The vacuum tank of a scrubbing robot: air and dirty water come in, air leaves, water stays. 3,000 a year.

Datum: tray top, under the robot's middle at its axle; x right, y forward.

- Hold at least 22 L under 18 kPa of suction.
- Room: y −127 (nuts on the electronics box) to 85 (upright tubes and tie rods); x ±245 at the foot, ±240 from mid-height. Handle posts fill x ±195.5 to ±220.5, up to y −118.5.
- A soft gasket presses on the top at height 335.
- Cleaning mouth 90 × 262, centred at (28, 10), rim at 366. It passes a clamp opening of 118 × 290.
- Floor, 32 mm pipes to be fused in: (0, 15), (118, −12), (−36, −37).
- Floor, 20 mm holes for bosses: (−165, −10), (−95, −10), (−135, −62).
- Detergents, dropped tools, no leaks.

Suction governs the shape. On a long wall of about 0.47 × 0.335 m, 18 kPa pulls inward with 2.8 kN, and a flat plastic wall would cave in. Two kiss-offs, tapered tunnels 40 mm across at their narrowest, tie the front and rear walls together at x ±66.

HDPE resists the detergents and can be fused to the pipes. Rotational moulding makes a closed, seamless body with a thick 7 mm wall and forms the tunnels too, from a mould that 3,000 a year can pay for. The mould parts through the middle of the neck, where the tunnels meet.

The foot is 480 × 209 mm. The rear corners have a radius of 82 mm, which clears the handle posts by at least 2 mm. Inside, 456 × 192 × 321 mm is 28 L, or about 26 L after corners and tunnels.

Front to back the fit is too tight. The foot runs from y −125 to 84, 2 mm from the nuts and 1 mm from the tubes, while a moulded wall 470 mm long can bow by about 1%, or 5 mm. The rear wall must move in by 3 mm and the front wall by 4 mm, for 5 mm on each side. That costs 7 × 456 × 321 mm, or 1 L, and leaves about 25 L.

The neck is 112 mm wide, 3 mm clear of the clamp on each side. Mouth and floor holes are routed afterwards, which places them better than moulding would.

CAD program (CadQuery, mm):

```python
"""Dirty water tank.

z is measured from the ground; the tray top, the brief's datum, lies at z = 474.
"""

import math
import cadquery as cq

SIDES = (1, -1)
FAR = 1500


def tan(degrees):
    return math.tan(math.radians(degrees))


SHEET = 4
TRAY_Z = 470
TANK_TOP = 809
TRAY_TOP = TRAY_Z + SHEET
DIRTY_WALL, TUNNELS, TUNNEL_D = 7, [(s * 66, 630) for s in SIDES], 40  # two kiss-offs tie its long walls together against the blower's 18 kPa
TANK_EDGE = 14
TANK_MOUTH = 90
PORT_HOLE = 20
PIPE_D = 32
PIPE_HOLE = PIPE_D + 0.2
DIRTY_PLAN = [(240, -125, 84, 82, 40), (230, -121, 82)]  # foot and top: half width, rear, front, rear and front corners
NECK_D = 112
NECK_EDGE = 6
NECK_ROOT = 1.5
DIRTY_NECK = ((28, 10), 172, 840)
INLET_AT = (0, 15)
BLOWER_AT = (118, -12)
DRAIN_AT = (-36, -37)
DIRTY_PORTS = {"recycle": (-165, -10), "drain": (-95, -10), "dirty level": (-135, -62)}


def symmetric(corners):
    return corners + [(-x, y) for x, y in reversed(corners)]


def tank_body(plans, neck, tunnels, wall=0):
    """The mould parts across y, through the middle of the neck, where the kiss-offs meet."""
    at, length, rim = neck
    share = wall / (TANK_TOP - TRAY_TOP)
    lean = math.hypot(1, (plans[0][2] - plans[1][2]) / (TANK_TOP - TRAY_TOP))
    ends = []
    for z, near, other in ((TRAY_TOP + wall, *plans), (TANK_TOP - wall, *plans[::-1])):
        sizes = [a + (b - a) * share for a, b in zip(near, other)]
        sizes[2] -= wall * (lean - 1)
        ends.append((z, sizes))

    front_view = symmetric([(sizes[0] - wall, z) for z, sizes in ends])
    side_view = [(sizes[2] - wall, z) for z, sizes in ends] + [(sizes[1] + wall, z) for z, sizes in ends[::-1]]
    shape = (
        cq.Workplane("XZ")
        .polyline(front_view)
        .close()
        .extrude(FAR, both=True)
        .intersect(cq.Workplane("YZ").polyline(side_view).close().extrude(FAR, both=True))
    )
    for side, r in (("<Y", plans[0][3]), (">Y", plans[0][4])):
        shape = shape.edges("not (|X or |Y)").edges(side).fillet(r - wall)
    shape = shape.faces("|Z").edges().fillet(TANK_EDGE - wall)

    neck_d = NECK_D - 2 * wall
    shape = shape.union(
        cq.Workplane("XY", origin=(*at, TANK_TOP - wall))
        .slot2D(length + neck_d, neck_d)
        .extrude(rim - TANK_TOP)
    )
    shoulder = shape.faces("|Z").faces(">Z[-2]").val()
    root = [e for w in shoulder.innerWires() for e in w.Edges()]
    shape = shape.newObject(root).fillet(NECK_ROOT + wall)
    if wall < NECK_EDGE:
        shape = shape.faces(">Z").edges().fillet(NECK_EDGE - wall)

    r = TUNNEL_D / 2 + wall
    for x, z in tunnels:
        for s in SIDES:
            shape = shape.cut(
                cq.Workplane(obj=cq.Solid.makeCone(r, r + 150 * tan(2), 150, cq.Vector(x, at[1], z), cq.Vector(0, s, 0)))
            )
    return shape


neck_at, neck_length, neck_rim = DIRTY_NECK

mouth = (
    cq.Workplane("XY", origin=(*neck_at, neck_rim))
    .slot2D(neck_length + TANK_MOUTH, TANK_MOUTH)
    .extrude(-DIRTY_WALL - 1)
)
port_holes = (
    cq.Workplane("XY", origin=(0, 0, TRAY_TOP))
    .pushPoints(list(DIRTY_PORTS.values()))
    .circle(PORT_HOLE / 2)
    .extrude(DIRTY_WALL + 1)
)
pipe_holes = (
    cq.Workplane("XY", origin=(0, 0, TRAY_TOP))
    .pushPoints([INLET_AT, BLOWER_AT, DRAIN_AT])
    .circle(PIPE_HOLE / 2)
    .extrude(DIRTY_WALL + 1)
)

result = (
    tank_body(DIRTY_PLAN, DIRTY_NECK, TUNNELS)
    .cut(tank_body(DIRTY_PLAN, DIRTY_NECK, TUNNELS, DIRTY_WALL))
    .cut(mouth)
    .cut(port_holes)
    .cut(pipe_holes)
)
```
